Gas at 300 mbar enters an outdoor cooker through this fitting in the rear wall. The datum is the wall's outer face. Wall and backing plate are together 4 mm thick, with a hole 16.4 mm round and 12.8 mm across two flats. Outside, the user screws on a hose with a G3/8 left-hand nut, whose nose seals in a 45 degree (included) cone to EN 560. He tightens it with a spanner, often without a second one, so the fitting must resist 10 N m by itself. Inside, a 6 mm tube with a 45 degree flare is pulled up by an M12 × 1 nut; the tip of its seat lies 24 mm in from the datum. The passage must be at least 3 mm wide everywhere. It may stand out 30 mm at most, and it lives in the rain. 4,000 a year.

Two threads, two sealing cones and a through bore on one axis make this a turned part, and brass seals well metal on metal and doesn't rust. I start from hexagon bar 22 mm across flats. The hexagon stays 8 mm long as the shoulder against the wall and as a grip for a second spanner.

Behind it, a 16 mm round with two milled flats 12.4 mm apart sits in the hole. The user's 10 N m puts about 1,000 N on the end of each flat. This key is 3.6 mm long, less than the 4 mm of wall and plate, so a locknut on the M12 × 1 thread clamps the sheet and doesn't bottom on the key. The same thread then takes the tube's nut.

Reliefs at both shoulders let the threads be cut to full depth. The hose's cone opens to 12 mm, followed by a 6 mm bore and then 4 mm. The fitting stands out 23 mm.

The model, in CadQuery:

```python
"""Inlet."""

from math import cos, radians, tan
import cadquery as cq

UNION_D = 12
BORE = 4
NOSE_TIP_R, NOSE_R, NOSE_L = 2.3, 4.75, 3.5
UNDERCUT_L, UNDERCUT_DEEP = 2, 0.8
HOSE_THREAD = 16.66
HOSE_L = 15
HOSE_CONE_D, HOSE_CONE, HOSE_BORE, HOSE_UNDERCUT = 12, 45, 6, 3  # EN 560 seat, 45 degrees included
INLET_AF, INLET_HEX, INLET_NOSE = 22, 8, 24
KEY_D, KEY_AF, KEY_L = 16, 12.4, 3.6  # two flats keep the inlet from turning in wall and plate


def slope(angle):
    return tan(radians(angle))


def turned(*profile):
    return cq.Workplane("XZ").polyline(profile).close().revolve(360, (0, 0), (0, 1))


def key(length):
    flats = cq.Workplane("XY").rect(2 * KEY_D, KEY_AF).extrude(length)
    return cq.Workplane("XY").circle(KEY_D / 2).extrude(length).intersect(flats)


def union_end(tip):
    """Profile of a male flare union along +z, from its thread to the tip of its cone."""
    r, lead = UNION_D / 2, UNION_D / 2 - NOSE_R
    return [(r, tip - NOSE_L - lead), (NOSE_R, tip - NOSE_L), (NOSE_R, tip - NOSE_R + NOSE_TIP_R), (NOSE_TIP_R, tip)]


def undercut(r, z, way, length=UNDERCUT_L, deep=UNDERCUT_DEEP):
    """Profile of a thread's relief, from the shoulder at z."""
    return [(r - deep, z), (r - deep, z + way * length), (r, z + way * length)]


def hexagon(across_flats, z0, z1):
    """With its corners turned off at both ends."""
    r, corner = across_flats / 2, across_flats * 0.6
    bar = cq.Workplane("XY", origin=(0, 0, z0)).polygon(6, across_flats / cos(radians(30))).extrude(z1 - z0)
    return bar.intersect(
        turned((0, z0), (r, z0), (corner, z0 + (corner - r) / 2), (corner, z1 - (corner - r) / 2), (r, z1), (0, z1))
    )


def inlet_ends():
    """Both ends' profiles, from the hexagon outward."""
    r, end = HOSE_THREAD / 2, -INLET_HEX - HOSE_L
    return undercut(UNION_D / 2, KEY_L, 1) + union_end(INLET_NOSE), undercut(r, -INLET_HEX, -1, HOSE_UNDERCUT, 1) + [(r, end + 1), (r - 1, end)]


nose, tail = inlet_ends()
end, cone = -INLET_HEX - HOSE_L, (HOSE_CONE_D - HOSE_BORE) / 2 / slope(HOSE_CONE / 2)
result = (
    hexagon(INLET_AF, -INLET_HEX, 0)
    .union(turned((0, end), *tail[::-1], *nose, (0, INLET_NOSE)))
    .union(key(KEY_L))
    .faces(">Z")
    .workplane(origin=(0, 0, 0))
    .hole(BORE)
    .cut(turned((0, end), (HOSE_CONE_D / 2, end), (HOSE_BORE / 2, end + cone), (HOSE_BORE / 2, 0), (0, 0.3 * HOSE_BORE)))  # the hose's nose seals in this cone
)
```
